Between a servo motor's rear shield and its encoder adapter, a ring must enclose the encoder's coupling and keep the encoder on the shaft's axis.

- Distance between the two joint faces: 38 mm; z runs rearward from the front one.
- Front: shield register 116 H7, 6 mm deep, with a lead-in; shield face 124 mm across.
- Rear: adapter spigot 111.99 mm, 5 mm long, carrying a 1.5 mm O-ring; adapter flange 120 mm across.
- Four M4 screws run through the inside on a 103 mm circle, at the diagonals, and clamp the ring.
- Both joints keep out coolant to IP65, yet come apart in service with hand tools and undamaged seals.
- Sensor leads inside run up to 44.1 mm from the axis.
- 2,000 a year.

A plain ring needs no mould: I turn it from 6061-T6 tube. Its front spigot is 115.99 mm and its rear register 112 mm. Both are turned concentric, since any error here pushes the encoder off the shaft.

The spigot is 5 mm long and carries a 1.5 mm O-ring in a groove 1.15 mm deep. The rear register opens with a 20° lead-in, so that the adapter's ring slides in without being cut.

The bore is 109 mm, which leaves 1 mm beside the clamping screws. Outside, a 124 mm band meets the shield, and behind it the ring tapers from 122.6 to 121 mm.

O-rings hold such joints fast, so each end has two notches for a screwdriver, 1.5 mm deep, on the underside where coolant drains off. They reach in 2.3 mm and stop more than 1 mm short of the registers' lead-ins.

The model, in FreeCAD:

```python
"""Tacho housing."""

import math
import FreeCAD as App
import Part
from FreeCAD import Vector

tacho_housing_len = 38
register_play = 0.01
well_register_d = 116
band_d, band_len, tacho_housing_front_d, tacho_housing_rear_d = 124, 4, 122.6, 121
tacho_housing_bore, adapter_register_d, small_spigot_len = 109, 112, 5
pry_angles, pry_d, pry_depth, pry_reach = (240, 300), 10, 1.5, 2.3  # notches for a screwdriver at both joints, underneath
pry_circles = [d + pry_d - 2 * pry_reach for d in (band_d, tacho_housing_rear_d)]
RING_GROOVE = {2: (2.65, 1.55), 1.5: (2, 1.15)}
small_groove_at = 2.2
small_lead_in = 1.2
lead_in_flare = 2 * math.tan(math.radians(20))
tacho_spigot_d = well_register_d - register_play
tacho_housing_outside = [(tacho_spigot_d, -small_spigot_len, 0.6), (tacho_spigot_d, 0), (band_d, 0, 0.4), (band_d, band_len),
                         (tacho_housing_front_d, band_len + 0.7), (tacho_housing_rear_d, tacho_housing_len, 0.5)]
tacho_housing_inside = [(adapter_register_d + small_lead_in * lead_in_flare, tacho_housing_len), (adapter_register_d, tacho_housing_len - small_lead_in),
                        (adapter_register_d, tacho_housing_len - small_spigot_len - 0.5),
                        (tacho_housing_bore, tacho_housing_len - small_spigot_len - 0.5), (tacho_housing_bore, -small_spigot_len, 0.3)]


def on_circle(diameter, angles, z):
    return [Vector(diameter / 2 * math.cos(math.radians(a)), diameter / 2 * math.sin(math.radians(a)), z) for a in angles]


def half_section(corners):
    """A face in the XZ plane from (diameter, z) corners; a third number chamfers the corner."""
    points = [Vector(c[0] / 2, 0, c[1]) for c in corners]
    outline = []
    for i, (corner, point) in enumerate(zip(corners, points)):
        if len(corner) == 3:
            size = corner[2]
            for neighbour in (points[i - 1], points[(i + 1) % len(points)]):
                outline.append(point + (neighbour - point).normalize() * size)
        else:
            outline.append(point)
    return Part.Face(Part.makePolygon(outline + outline[:1]))


def revolved(section):
    return section.revolve(Vector(0, 0, 0), Vector(0, 0, 1), 360)


def band(inner, outer, z0, z1):
    return half_section([(inner, z0), (outer, z0), (outer, z1), (inner, z1)])


def ring_groove(diameter, middle, cord):
    width, depth = RING_GROOVE[cord]
    return band(diameter - 2 * depth, diameter + 1, middle - width / 2, middle + width / 2)


housing = revolved(half_section(tacho_housing_outside + tacho_housing_inside))
housing = housing.cut(revolved(ring_groove(tacho_spigot_d, -small_groove_at, 1.5)))
for z, circle in zip((0, tacho_housing_len - pry_depth), pry_circles):
    for place in on_circle(circle, pry_angles, z):
        housing = housing.cut(Part.makeCylinder(pry_d / 2, pry_depth, place))

result = housing
Part.show(result)
```
